This housing carries a three-plunger pressure washer pump and holds its oil. Datum: middle plunger's axis at the pump head's face; x along the crankshaft, y up, z away from the head.
- Crossheads: 22 mm, at x = 0 and ±35, moving between z = 28 and 67. Their 14 mm rods pass 24 × 7 mm oil seals.
- Crankshaft: z = 97; sweeps 44.2 mm; enters from −x.
- Bearings: 47 mm, x = −72 to −52; 52 mm, x = 56 to 71. Shaft seal: 52 mm, outside the first.
- Side faces: x = ±84; M8 at y = ±28, z = 77.5 and 116.5. The engine flange sits at −x, its 52 mm spigot 3 mm deep in the shaft seal's bore; a cover sits at +x, sealed by a 52 × 2 mm O-ring round its 52 mm spigot.
- Head: M8 at x = ±17.5 and ±52.5, y = ±14. Three 25.4 mm collars, one round each plunger, enter the housing by 2 mm and centre it.
- Rear cover: z = 150; M6 at x = ±58.5, y = ±35.5.
- Frame: M8 from below at x = ±46.5, y = −58, z = 38.5 and 137.5.
- Load: 5.15 kN a plunger, two at once.
- Leaked water must escape before the oil seals.
- Dipstick: G3/8, on top.
- Outdoors; 8,000 a year.

Everything has to line up with the crankshaft, so I keep the housing in one piece and bore both bearing seats in it. A case split on the shaft would put a joint through them. The shaft then has to enter from the end, and 45 mm through bores let its 44.2 mm sweep pass.

At 8,000 a year a die casting in A380 pays for its tool. The die parts on the plane of the plungers, with slides for the oil room, the nose and both sides. Pockets cored from the sides keep the walls even round the bearings and screw bosses.

The crossheads run directly in 22 mm bores, 35 mm long, in bosses with 4 mm walls. Each bore widens to 24 mm for the oil seal and 25.5 mm ahead of it, so the seal goes in freely from the front. A window about 5 mm wide and 17 mm long opens downward under each plunger and ends 2 mm before the seal. Nine fins on top help to shed heat. The casting is machined, then painted.

The model, in FreeCAD:

```python
"""Crankcase. The axes run as in the brief, but z is 65 mm more: the head's face lies at z = 65."""

from math import cos, radians, tan
import FreeCAD as App
import Part
from FreeCAD import Vector

M6 = (6, 1)
M8 = (8, 1.25)
PIPE_38 = (16.662, 1.337)
DRAFT = 1.5
LEAD_IN, LEAD_ANGLE = 0.5, 30  # a side, at the mouth of each bearing's and oil seal's seat
PITCH = 35
CRANK_Z = 162
CYLINDERS = (-PITCH, 0, PITCH)
BEARING_OD = 52
BEARING_X = 56
SHOULDER_D = 45
NEEDLE_W = 20
NEEDLE_X = -72
NEEDLE_SEAT = 46.96
GUIDE_D = 22
NOSE_Z, FLOOR_Z, REAR_Z, SIDE_X = 65, 92, 215, 84
BELLY_X, BELLY_Y, LEG_IN, LEG_OUT, NOSE_Y, PAD_Y = 55, 42, 42, 60, 16.5, 22
RIM_X, RIM_Y, RIM_CORNER, RIM_Z, SHOULDER_Z = 74, 45, 5.5, 210, 192
HOUSING, HOUSING_Y, LAND, LAND_D, PRY_GAP = 72, 78, 58, 60, 4
ROOM_X, ROOM_Y, ROOM_R, WALL, GUIDE_TOP = 51, 38.5, 6, 4, 126
FOOT_Y, FOOT_D, FOOT_DEPTH, RIB_Y = -58, 16, 14, 52
FEET = [(x, z) for x in (-46.5, 46.5) for z in (103.5, 202.5)]
WINDOW_W, WINDOW_TOP = 5, 82
OIL_SEAL_OD, OIL_SEAL_W, OIL_SEAL_Z, NOSE_BORE = 24, 7, 84, 25.5  # the seal passes the windows freely
SHAFT_SEAL_OD, SHAFT_SEAL_DEPTH, NEEDLE_DEPTH = 52, 11, SIDE_X + NEEDLE_X + NEEDLE_W
SIDE_GLAND_D, SIDE_GLAND_H = 57.2, 1.6
FIN_Y, FIN_PITCH, FILLER_X, FILLER_Y, FILLER_Z = 49, 10, PITCH / 2, 51, 192  # the dipstick reaches the oil between two rods
SIDE_SCREWS = [(y, z) for y in (-28, 28) for z in (-19.5, 19.5)]
REAR_SCREWS = [(x, y) for x in (-58.5, 58.5) for y in (-35.5, 35.5)]
HEAD_SCREWS = [(k * PITCH, y) for k in (-1.5, -0.5, 0.5, 1.5) for y in (-14, 14)]
M6_DEPTH = 12
M8_DEPTH = 18
M8_DRILLED = 26


def place(origin=(0, 0, 0), z=(0, 0, 1), x=(1, 0, 0)):
    x, z = Vector(*x), Vector(*z)
    return App.Placement(Vector(*origin), App.Rotation(x, z.cross(x), z, "ZXY"))


def moved(shape, placement):
    shape = shape.copy()
    shape.Placement = placement * shape.Placement
    return shape


def turned(outside):
    """A body about z from (diameter, z) corners that rise in z."""
    corners = list(dict.fromkeys([*outside, (0, outside[-1][1]), (0, outside[0][1])]))
    profile = Part.makePolygon([Vector(d / 2, 0, z) for d, z in corners + corners[:1]])
    return Part.Face(profile).revolve(Vector(0, 0, 0), Vector(0, 0, 1), 360)


def stepped(*steps, top=0, point=True):
    """Corners of a hole that goes down from top in steps (diameter, depth) or (diameter, depth, lead-in), and ends flat or in a drill's point."""
    corners, z = [], top
    for d, depth, *lead in steps:
        entry = [(d, z - lead[0] / tan(radians(LEAD_ANGLE))), (d + 2 * lead[0], z)] if lead else [(d, z)]
        corners, z = [(d, top - depth), *entry, *corners], top - depth
    return [(0, z - point * d / 2 * tan(radians(20))), *corners]


def hole(*steps, point=True):
    return turned(stepped(*steps, point=point))


def tapped(thread, depth, spare=2):
    return (thread[0], depth), (tap_drill(thread), depth + spare * thread[1])


def tap_drill(thread):
    core = thread[0] - thread[1]
    return round(core, 1) if core < 13 else round(core * 2) / 2


def outline(corners, inset=0):
    """A wire from corners (x, y) or, rounded, (x, y, radius), moved in by the inset."""
    way = 1 if sum(a[0] * b[1] - a[1] * b[0] for a, b in zip(corners, corners[1:] + corners[:1])) > 0 else -1
    corners = corners[::way]
    points = [Vector(c[0], c[1], 0) for c in corners]
    path = []
    for before, at, after, (_, _, *r) in zip(points[-1:] + points[:-1], points, points[1:] + points[:1], corners):
        a, b = (at - before).normalize(), (after - at).normalize()
        turn, half_angle = a.cross(b).z, a.getAngle(b) / 2
        corner = at + (b - a) * (inset / turn)
        if any(r):
            radius = r[0] - inset if turn > 0 else r[0] + inset
            cut_back = radius * tan(half_angle)
            middle = corner + (b - a).normalize() * (radius / cos(half_angle) - radius)
            path.append((corner - a * cut_back, middle, corner + b * cut_back))
        else:
            path.append((corner,))
    edges = []
    for corner, following in zip(path, path[1:] + path[:1]):
        if len(corner) == 3:
            edges.append(Part.Arc(*corner).toShape())
        edges.append(Part.LineSegment(corner[-1], following[0]).toShape())
    return Part.Wire(edges)


def both_sides(*corners):
    return [*corners, *[(-c[0], *c[1:]) for c in corners[::-1]]]


def drafted(corners, location, high, draft=DRAFT):
    """An outline drawn on XY, raised with sharp corners kept sharp, and put at the location."""
    base = outline(corners)
    tip = outline(corners, high * tan(radians(draft))).translated(Vector(0, 0, high))
    return moved(Part.makeLoft([base, tip], True, True), location)


def frustum(x, y, z0, z1, r, at=(0, 0), draft=DRAFT):
    """A rounded block of x by y at z0 that narrows toward z1."""
    r = max(r, abs(z1 - z0) * tan(radians(draft)) + 0.3)
    base = both_sides((x / 2, -y / 2, r), (x / 2, y / 2, r))
    return drafted(base, place((*at, z0), (0, 0, z1 - z0)), abs(z1 - z0), draft)


def boss(d, z0, z1, draft=DRAFT):
    """A cone that is d across at its free end z1."""
    return turned(sorted([(d + 2 * abs(z1 - z0) * tan(radians(draft)), z0), (d, z1)], key=lambda c: c[1]))


def along_x(corners, x0, x1):
    """A prism from a (y, z) outline."""
    profile = Part.makePolygon([Vector(x0, y, z) for y, z in corners + corners[:1]])
    return Part.Face(profile).extrude(Vector(x1 - x0, 0, 0))


def rib(corners, thick, draft=DRAFT, crown=0):
    """A rib in the plane x = 0 from a (y, z) outline, thick at its largest y and thicker toward y = 0; crown rounds its edges at -y."""
    tip = max(abs(c[0]) for c in corners)
    root = thick / 2 + tip * tan(radians(draft))
    section = outline([(root, 0), (thick / 2, tip), (-thick / 2, tip), (-root, 0), (-thick / 2, -tip, crown), (thick / 2, -tip, crown)])
    column = Part.Face(section).extrude(Vector(0, 0, 600)).translated(Vector(0, 0, -300))
    return along_x(corners, -root, root).common(column)


def case_half():
    # the half on the side of the feet; the other is its mirror image
    top, end, low, high = REAR_Z + 5, NOSE_Z - 5, CRANK_Z - HOUSING / 2 - 1, CRANK_Z + HOUSING / 2 + 1
    wing, slope = SIDE_X - PRY_GAP + 0.5, (BELLY_Y - PAD_Y) / (FLOOR_Z - NOSE_Z)
    front = place(z=(0, -1, 0))
    belly = drafted(both_sides((LEG_IN - 1, FLOOR_Z - 1, 6), (LEG_IN - 1, end), (LEG_OUT, end), (LEG_OUT, 104, 12), (BELLY_X, 111, 6), (BELLY_X, top)), front, BELLY_Y)
    face = min(belly.Faces, key=lambda f: f.CenterOfMass.y)
    half = belly.makeFillet(2.5, [e for e in face.Edges if end + 2 < e.CenterOfMass.z < top - 2])
    half = half.cut(along_x([(-BELLY_Y - slope, FLOOR_Z + 1), (6 * slope - PAD_Y, end - 1), (-60, end - 1)], -70, 70))  # the legs fall away to the nose
    half = half.fuse([
        along_x([(0, end), (0, FLOOR_Z + 2), (-NOSE_Y, FLOOR_Z + 2), (-NOSE_Y, end)], -LEG_IN - 1, LEG_IN + 1),  # nose
        drafted(both_sides((LEG_OUT + 1.5, end), (68.5, low, 8), (wing - 1, low), (wing - 1, low + 5)), front, 3),  # buttresses
        drafted(both_sides((wing, low), (wing, high), (RIM_X + 0.6, high, 4.5), (RIM_X + 0.6, high + 6)), front, HOUSING_Y / 2),  # bearing housings
        drafted(both_sides((SIDE_X + 3, CRANK_Z - LAND / 2 - 0.5), (SIDE_X + 3, CRANK_Z + LAND / 2 + 0.5)), front, HOUSING_Y / 2),
        drafted(both_sides((36, RIM_Z - 1, 5), (40, SHOULDER_Z - 1, 5), (RIM_X + 1, SHOULDER_Z - 1), (RIM_X + 1, top)), front, RIM_Y),  # shoulders
        along_x([(-RIM_Y, RIM_Z + 1), (0.5 - RIM_Y, RIM_Z), (1 - BELLY_Y, RIM_Z - 7), (1 - BELLY_Y, RIM_Z + 1)], -42, 42),
    ]).removeSplitter()
    # bosses of the inner head screws, and their webs
    screw_boss = turned([(14, end), (14, FLOOR_Z + 2)])
    web = rib([(-NOSE_Y, NOSE_Z + 4), (3 - BELLY_Y, FLOOR_Z + 1), (-NOSE_Y, FLOOR_Z + 1)], 1.5)
    half = half.fuse([part.translated(Vector(x, y, 0)) for x in (-PITCH / 2, PITCH / 2)
                      for part, y in ((screw_boss, HEAD_SCREWS[0][1]), (web, 0))]).removeSplitter()
    diamond = outline([(RIM_CORNER, 0), (0, RIM_CORNER), (-RIM_CORNER, 0), (0, -RIM_CORNER)])
    rim_corner = Part.Face(diamond).extrude(Vector(0, 0, 80))
    return half.cut([rim_corner.translated(Vector(x, -RIM_Y, top - 40)) for x in (-RIM_X, RIM_X)]).removeSplitter()


def case_outside():
    """The crankcase as the two die halves form it."""
    half, ((x, z0), (_, z1)) = case_half(), FEET[2:]
    foot = turned([(FOOT_D + 4, BELLY_Y - 3), (FOOT_D + 4, BELLY_Y), (FOOT_D + 1, BELLY_Y + 2), (FOOT_D, -FOOT_Y - 1), (FOOT_D - 2, -FOOT_Y)])
    long_rib = rib([(-RIB_Y, z1), (-RIB_Y, z0), (-BELLY_Y - 6, z0 - 7), (-PAD_Y - 8, NOSE_Z + 8), (-PAD_Y - 4, NOSE_Z + 7), (-PAD_Y, z1)], 2.5, crown=1)
    cross_rib = rib([(-RIB_Y, -x), (-RIB_Y, x), (2 - BELLY_Y, x), (2 - BELLY_Y, -x)], 3.5, crown=1.5)
    fin = rib([(BELLY_Y - 2, FLOOR_Z + 4), (FIN_Y, FLOOR_Z + 14), (FIN_Y, SHOULDER_Z - 20), (BELLY_Y - 2, SHOULDER_Z - 12)], 2.2)
    land = turned([(LAND_D, -SIDE_X - 3), (LAND_D, SIDE_X + 3)])
    case = half.fuse([
        half.mirror(Vector(0, 0, 0), Vector(0, 1, 0)),
        moved(land, place((0, 0, CRANK_Z), (1, 0, 0), (0, 1, 0))),
    ]).removeSplitter()
    case = case.fuse([
        *[moved(foot, place((u, 0, z), (0, -1, 0), (0, 0, -1))) for u, z in FEET],
        *[long_rib.translated(Vector(u, 0, 0)) for u in (-x, x)],
        moved(cross_rib, place((0, 0, z0 + 1), (-1, 0, 0), (0, 0, 1))),
        *[fin.translated(Vector(k * FIN_PITCH, 0, 0)) for k in range(-4, 5)],
        moved(boss(24, BELLY_Y - 2, FILLER_Y), place((FILLER_X, 0, FILLER_Z), (0, 1, 0))),
    ]).removeSplitter()
    case = case.common(Part.makeBox(2 * SIDE_X, 200, REAR_Z - NOSE_Z, Vector(-SIDE_X, -100, NOSE_Z)))
    window = frustum(WINDOW_W + 0.6, 40, NOSE_Y + 1, 8, 2.6)  # drain windows
    return case.cut([moved(window, place((u, 0, WINDOW_TOP - 20), (0, -1, 0))) for u in CYLINDERS]).removeSplitter()


def case_room():
    # the oil room round the three guides
    room = frustum(2 * ROOM_X, 2 * ROOM_Y, REAR_Z + 1, FLOOR_Z + WALL - 1, ROOM_R, draft=0.8)
    room = room.fuse([frustum(8, 48, FLOOR_Z + WALL, FLOOR_Z + 1.5, 2, (s * (LEG_IN + 3), 0)) for s in (-1, 1)]).removeSplitter()
    guide = boss(GUIDE_D + 2 * WALL, FLOOR_Z, GUIDE_TOP)
    for x in CYLINDERS:
        room = room.cut(guide.translated(Vector(x, 0, 0)))
    room = room.cut(frustum(2 * PITCH, 2 * WALL + 1, FLOOR_Z, GUIDE_TOP, 1))
    return room.cut([frustum(16, 21, FLOOR_Z, GUIDE_TOP, 1, (s * (ROOM_X - 2), 0)) for s in (-1, 1)]).removeSplitter()


def case_pockets():
    # cored from the right side to keep the walls even; the left has their mirror images
    side, rim, wall = place((SIDE_X + 1, 0, CRANK_Z), (-1, 0, 0), (0, -1, 0)), RIM_Z - CRANK_Z, HOUSING_Y / 2 - 3
    hub = [(10.8, 29.8, 12), (21, 21.2, 1.2), (23.5, 26, 3), (wall, 26, 2)]  # round the bearing and a screw's boss
    beside = [(wall, 13, 1.5), (27, 13, 1.5), (31.3, 0, 29), (27, -13, 1.5), (wall, -13, 1.5)]
    floor, nose = CRANK_Z - FLOOR_Z, CRANK_Z - NOSE_Z
    below, leg = [(3.1, 29.8, 1.2), *hub, (wall, floor - 3, 2), (3.1, floor - 3, 1.2)], [(19.5, floor + 1, 1.5), (39, floor + 1, 2.5), (19.5, nose - 3, 2.5)]
    paired = [(below, ROOM_X + 2), (beside, BELLY_X), (leg, LEG_IN + 2.5)]
    pockets = [(both_sides(*hub, (wall, 36.3, 1.2), (30.5, 36.3, 2), (30.5, rim, 2)), ROOM_X + 2.5),
               (both_sides((wall, rim - 15.5, 2), (wall, rim - 0.5, 2)), REAR_SCREWS[-1][0] + 5.5),
               *[([(u * y, -z, *r) for y, z, *r in corners], x) for corners, x in paired for u in (-1, 1)]]
    return [drafted(corners, side, SIDE_X + 1 - x, 1) for corners, x in pockets]


def nose_cores():
    return [frustum(w, 13, NOSE_Z - 1, z, 2.5, (s * x, 0), 1) for x, w, z in ((LEG_OUT - 6.25, 6.5, FLOOR_Z + 3), (PITCH / 2, 5.4, FLOOR_Z - 2)) for s in (-1, 1)]


CASE_SIDES = [place((s * SIDE_X, 0, CRANK_Z), (s, 0, 0), (0, 1, 0)) for s in (-1, 1)]
FILLER = place((FILLER_X, FILLER_Y, FILLER_Z), (0, 1, 0))
SIDE_BORES = ([(SHAFT_SEAL_OD, SHAFT_SEAL_DEPTH, LEAD_IN), (NEEDLE_SEAT, NEEDLE_DEPTH, LEAD_IN)],
              [(SIDE_GLAND_D, SIDE_GLAND_H), (BEARING_OD, SIDE_X - BEARING_X, LEAD_IN)])
GUIDE_BORES = [(NOSE_BORE, WINDOW_TOP + 1 - NOSE_Z), (OIL_SEAL_OD, OIL_SEAL_Z + OIL_SEAL_W - NOSE_Z, LEAD_IN), (GUIDE_D, GUIDE_TOP + 1 - NOSE_Z)]

through, pockets = SIDE_X - ROOM_X + 4, case_pockets()
m6, m8 = hole(*tapped(M6, M6_DEPTH)), hole((M8[0], M8_DEPTH), (tap_drill(M8), M8_DRILLED))
case = case_outside()
case = case.cut([case_room(), *nose_cores(), *pockets, *[p.rotated(Vector(0, 0, 0), Vector(0, 0, 1), 180) for p in pockets]]).removeSplitter()
case = case.cut([
    *[moved(hole(*bores, (SHOULDER_D, through), point=False), side) for side, bores in zip(CASE_SIDES, SIDE_BORES)],
    *[moved(hole(*GUIDE_BORES), place((x, 0, NOSE_Z), (0, 0, -1))) for x in CYLINDERS],
    *[moved(m8, side * place((*at, 0))) for side in CASE_SIDES for at in SIDE_SCREWS],
    *[moved(m6, place((*at, REAR_Z))) for at in REAR_SCREWS],
    *[moved(m8, place((*at, NOSE_Z), (0, 0, -1))) for at in HEAD_SCREWS],
    *[moved(hole(*tapped(M8, FOOT_DEPTH)), place((x, FOOT_Y, z), (0, -1, 0))) for x, z in FEET],
    moved(hole((PIPE_38[0], 18)), FILLER),
]).removeSplitter()

result = case
Part.show(result)
```
